Under the flat belly of a survey drone we need a piece that spreads the loads of landing gear and payload into a thin plastic shell, backed inside by a 1 mm floor.

Datum: the body's centre, x to port, y aft. Four landing-gear clamps, 13 x 26 mm, press at (±38, -65) and (±38, 115), each with M3 screws 9 mm ahead and behind. Two payload rails hang below on M4 screws at (±50, -35) and (±50, 65). The payload carrier's brims slide in from port along your underside, between x = -55 and 55, at y = -27 to -19 and y = 49 to 60.5. Thumb screws then press them up against it at (-48, -25) and (-48, 55). Connector nuts on the belly at y = 26 reach in to x = ±60.

A hard landing pushes up 150 N at each front clamp, and the payload pulls down 90 N in all. Wet grass and mud are normal. Quantity: 150 a year.

The plate is a spreader, so I want a flat, stiff, light sheet that tolerates damp: 2 mm phenolic laminate. Routing and drilling need no tooling at 150 a year.

It measures 114 x 210 mm. The width stops 3 mm short of the connector nuts, and the length covers all four clamps. Under a clamp, 150 N over 13 x 26 mm is only 0.44 MPa.

Two windows, 66 x 68 mm and 66 x 28 mm, remove material where nothing is fastened. They leave 24 mm strips along both sides and three full-width bars, which carry the clamps, rails and brims. All plate and window corners have a 12 mm radius.

The port edge is bevelled underneath, 1.5 mm deep at 30 degrees. Without it the thin brims would catch on a square edge as the payload slides in.

The part in CadQuery (millimetres):

```python
"""Belly plate. Lies on its back here, turned over about x; its port edge is bevelled for the cradle's brims."""

import math

import cadquery as cq

BELLY_T, BELLY_W, BELLY_BAR, BELLY_BEVEL = 2, 114, 24, 1.5
BELLY_WINDOWS = [(-19, 49), (72, 100)]  # from y to y
HOOP_YS = (-65, 115)
LEG_CLAMP_X = 38
LEG_CLAMP_L = 26
LEG_SCREW_Y = 9
MOUNT_Y, MOUNT_SQUARE = 15, 100  # four M4 on a 100 square
LEAD_IN = 30
M3_CLEAR = 3.4
M4_CLEAR = 4.5


def corners(x, y, centre_y=0):
    return [(i * x, centre_y + j * y) for j in (-1, 1) for i in (-1, 1)]


LEG_SCREWS = [spot for y in HOOP_YS for spot in corners(LEG_CLAMP_X, LEG_SCREW_Y, y)]
RAIL_SCREWS = corners(MOUNT_SQUARE / 2, MOUNT_SQUARE / 2, MOUNT_Y)
FLOOR_HOLES = [(LEG_SCREWS, M3_CLEAR), (RAIL_SCREWS, M4_CLEAR)]


def lead_in(body, x, z):
    """Cuts a bevel into the body, which falls toward +x and ends at this x and z."""
    rise = 2 * BELLY_T
    run = rise / math.tan(math.radians(LEAD_IN))
    wedge = (
        cq.Workplane("XZ")
        .polyline([(x - run, z + rise), (x + run, z - rise), (x + run, z + rise)])
        .close()
        .extrude(2 * length, both=True)
    )
    return body.cut(wedge)


def rounded_plate(width, front, rear):
    return (
        cq.Workplane("XY")
        .center(0, (front + rear) / 2)
        .rect(width, rear - front)
        .extrude(BELLY_T)
        .edges("|Z")
        .fillet(12)
    )


length = HOOP_YS[1] - HOOP_YS[0]
margin = LEG_CLAMP_L / 2 + 2
plate = rounded_plate(BELLY_W, HOOP_YS[0] - margin, HOOP_YS[1] + margin)
for front, rear in BELLY_WINDOWS:
    plate = plate.cut(rounded_plate(BELLY_W - 2 * BELLY_BAR, front, rear))
for spots, d in FLOOR_HOLES:
    plate = plate.faces(">Z").workplane(origin=(0, 0, 0)).pushPoints(spots).hole(d)
plate = plate.mirror("XZ")
plate = lead_in(plate, BELLY_W / 2, BELLY_T - BELLY_BEVEL)

result = plate
```
